Powder is loaded through the end of a horizontal vacuum tube, and this part forms the mouth that a hinged door seals against. The tube is 101.6 mm outside with a 2.1 mm wall and is welded to the back. From the tube's axis, the vertical hinge pin stands 90 mm to one side and 6 mm in front of the sealing face; its two 10 mm lugs, centred 17 mm below and 18 mm above the axis, are welded on. An M8 eye bolt (eye 18 mm across, 9 mm wide, bore 8 mm) swings on a vertical pin 90 mm to the other side. An O-ring 106 × 3.5 mm must stay in place with the door open. An M5 sensor with 8 mm of thread enters from below. It runs at up to 175 °C under full vacuum; we build 25 a year.

Vacuum pulls the door on with π/4 × 109.5² × 0.101 = 950 N, so the bolt only has to start the seal. The part is a 140 mm disc with an ear on each side, 48 mm high and reaching 100 mm from the axis. One ear takes the hinge lugs, the other the eye bolt.

It is cut from 304 plate, which welds to the tube, and then milled. At 16 mm thick, 4 mm of metal remains on each side of the 8 mm pin hole. The bolt lies in a 9.4 mm fork.

The seal groove is a dovetail, 3 mm at the mouth against a 3.5 mm cord, so the ring cannot fall out. It is 2.8 mm deep and squeezes the ring by 20%. The cutter's 6.2 mm entry hole also vents it. Behind, a socket 4 mm deep centres the tube for welding. The sensor's thread stops short of the bore.

CAD program (OpenSCAD, mm):

```openscad
// Vaporizer flange. The tube's axis is z and y points up. The sealing face is z = 0, with the tube toward +z and the hinge toward +x.

$fn = 96;
FINE = 360;  // facets of the large circles
eps = 0.01;

VAPORIZER_D = 101.6;
VAPORIZER_WALL = 2.1;
DOOR_D = 140;
DOOR_FLANGE_T = 16;
DOOR_EAR = 90;
SOCKET = 4;  // how far a tube enters its flange

// squeezed 20%, the ring fills 78%
DOVETAIL_CORD = 3.5;
DOVETAIL_MOUTH = 3;
DOVETAIL_FLOOR = 6;
DOVETAIL_DEEP = 2.8;
DOVETAIL_ANGLE = 60;
DOVETAIL_ENTRY = 6.2;

PITCH = 0.8;  // M5
TAP_DRILL = 4.2;

DOOR_SEAL_BORE = 106;
DOOR_SEAL_R = (DOOR_SEAL_BORE + DOVETAIL_CORD) / 2;
VAPORIZER_BORE = VAPORIZER_D - 2 * VAPORIZER_WALL;
EYE_D = 18;  // eye bolt DIN 444 M8
EYE_W = 9;
SWING_PIN_D = 8;
BOLT_SLOT = EYE_W + 0.4;
BOLT_EYE_ROOM = EYE_D / 2;
EAR_END = DOOR_EAR + 10;
EAR_W = 48;
EAR_FILLET = 6;
FLANGE_SENSOR_L = 8;

// Blind threads; the core hole goes two pitches further and ends in the drill's point.
module tap(d, depth) {
    core = TAP_DRILL / 2;
    end = depth + 2 * PITCH;
    rotate_extrude()
        polygon([
            [0, -eps], [d / 2, -eps], [d / 2, depth],
            [core, depth], [core, end], [0, end + 0.6 * core]
        ]);
}

// A groove in the face z = 0 that keeps its O-ring captive. The hole by which the cutter enters also vents it.
module dovetail(r) {
    mouth = DOVETAIL_MOUTH / 2;
    floor_half = DOVETAIL_FLOOR / 2;
    land = DOVETAIL_DEEP - (floor_half - mouth) * tan(DOVETAIL_ANGLE);
    rotate_extrude($fn = FINE)
        translate([r, 0])
            polygon([
                [mouth, -eps], [mouth, land], [floor_half, DOVETAIL_DEEP],
                [-floor_half, DOVETAIL_DEEP], [-mouth, land], [-mouth, -eps]
            ]);
    translate([0, -r, -eps])
        cylinder(d = DOVETAIL_ENTRY, h = DOVETAIL_DEEP + eps);
}

// The fork that the swing bolt lies in.
module bolt_slot(deeper = 0) {
    translate([deeper - DOOR_EAR, 0, -eps])
        linear_extrude(DOOR_FLANGE_T + 2 * eps)
            hull()
                for (x = [-40, 0])
                    translate([x, 0])
                        circle(d = BOLT_SLOT);
}

module flange_plan() {
    offset(r = -EAR_FILLET) offset(delta = EAR_FILLET)
        union() {
            circle(d = DOOR_D, $fn = FINE);
            offset(r = EAR_FILLET) offset(delta = -EAR_FILLET)
                square([2 * EAR_END, EAR_W], center = true);
        }
}

module flange() {
    difference() {
        linear_extrude(DOOR_FLANGE_T)
            flange_plan();
        translate([0, 0, -eps])
            cylinder(d = VAPORIZER_BORE, h = DOOR_FLANGE_T + 2 * eps, $fn = FINE);
        translate([0, 0, DOOR_FLANGE_T - SOCKET])
            cylinder(d = VAPORIZER_D + 0.2, h = SOCKET + eps, $fn = FINE);
        dovetail(DOOR_SEAL_R);
        bolt_slot(BOLT_EYE_ROOM);
        translate([-DOOR_EAR, 0, DOOR_FLANGE_T / 2])
            rotate([90, 0, 0])
                cylinder(d = SWING_PIN_D, h = EAR_W + 2 * eps, center = true);
        translate([0, -DOOR_D / 2, DOOR_FLANGE_T / 2])
            rotate([-90, 0, 0])
                tap(5, FLANGE_SENSOR_L + 2);
    }
}

flange();
```
